Dust must not pass between the rear rim of a motor housing and its steel cover, which rests on four stops 5.4 mm across and stays 1 mm above the rim. In mm from the shaft's axis the stops, each with an M3 screw through it, are at (±43, -22.8) and (±31.5, 37), and the rim's outer corners are at (±17.8, -47.2), (±20.4, -39.5), (±32, -29.5), (±45.5, -27.8), (±47.3, -23), (±47.3, 17.8), (±39.2, 20), (±35.3, 30.5) and (±35.3, 49.2). The rim is about 3 mm wide, but little more than 1 mm is left on the inner side of each stop; the joint runs at up to 110 °C, is opened for service, and 6,000 seals are needed a year.

A painted pressing on a cast rim needs a soft seal that closes under light screws. I use closed-cell silicone sponge, which stands the heat, cut from sheet on a steel-rule die.

At 1.5 mm thick, the 1 mm gap squeezes it by a third, and the stops keep the screws from crushing it further. The strip is at least 3.2 mm wide, enough to handle without tearing.

At each stop the outline steps inward and passes inside the stop with 0.1 mm to spare. The screw holes then lie outside the sealed space and need no seal of their own. The price is that part of the strip overhangs the inner edge there, and only a little over 1 mm of it bears on the rim, so a dust test should look at these four places first.

The model, in CadQuery:

```python
"""Cover gasket."""

from math import sin, tan
import cadquery as cq

GASKET_T = 1.5
COVER_STOP_D = 5.4
UPPER_SCREW_X, UPPER_SCREW_Y, LOWER_SCREW_X, LOWER_SCREW_Y = 31.5, 37, 43, -22.8


def mirrored(half):
    """An outline from its right half."""
    return half + [(-x, *rest) for x, *rest in reversed(half)]


def corner_arc(before, corner, after, radius):
    """Start, middle and end of the arc that rounds a corner."""
    back, ahead = (before - corner).normalized(), (after - corner).normalized()
    half_angle = back.getAngle(ahead) / 2
    reach = radius / tan(half_angle)
    middle = corner + (back + ahead).normalized() * (radius / sin(half_angle) - radius)
    return corner + back * reach, middle, corner + ahead * reach


def outline(corners):
    """A closed wire through corners (x, y, radius)."""
    points = [cq.Vector(x, y) for x, y, _ in corners]
    arcs = [
        corner_arc(points[k - 1], points[k], points[(k + 1) % len(points)], c[2])
        for k, c in enumerate(corners)
    ]
    wire = cq.Workplane("XY").moveTo(arcs[-1][-1].x, arcs[-1][-1].y)
    for start, middle, end in arcs:
        wire = wire.lineTo(start.x, start.y).threePointArc((middle.x, middle.y), (end.x, end.y))
    return wire.close()


COVER_OUTLINE = mirrored([
    (17.3, -46.4, 2), (20, -39.2, 3), (31.8, -29.2, 3), (45.3, -27.5, 2), (47, -23, 4),
    (47, 17.5, 2), (39, 19.7, 3), (35, 30.4, 3), (35, 47.4, 2),
])
NOTCH = COVER_STOP_D / 2 + 0.1  # the gasket runs inside the screws
GASKET_OUTLINE = mirrored([
    *COVER_OUTLINE[:3], (LOWER_SCREW_X - NOTCH, -28.1, 0.5), (LOWER_SCREW_X - NOTCH, LOWER_SCREW_Y + NOTCH, 2.5), (47, LOWER_SCREW_Y + NOTCH, 0.5),
    *COVER_OUTLINE[5:8], (35, UPPER_SCREW_Y - NOTCH, 0.5), (UPPER_SCREW_X - NOTCH, UPPER_SCREW_Y - NOTCH, 2.5),
    (UPPER_SCREW_X - NOTCH, UPPER_SCREW_Y + NOTCH, 2.5), (35, UPPER_SCREW_Y + NOTCH, 0.5), COVER_OUTLINE[8],
])
GASKET_OPENING = mirrored([
    (14.8, -43.2, 3), (17.2, -37.3, 3), (30.3, -26, 3), (37, -25.1, 2), (37, -16.8, 4), (43.7, -16.8, 2),
    (43.7, 14.9, 2), (36.5, 17, 3), (32.3, 28, 3), (25.5, 31.3, 3), (25.5, 44.1, 3),
])

gasket = outline(GASKET_OUTLINE).extrude(GASKET_T)
gasket = gasket.cut(outline(GASKET_OPENING).extrude(GASKET_T))

result = gasket
```
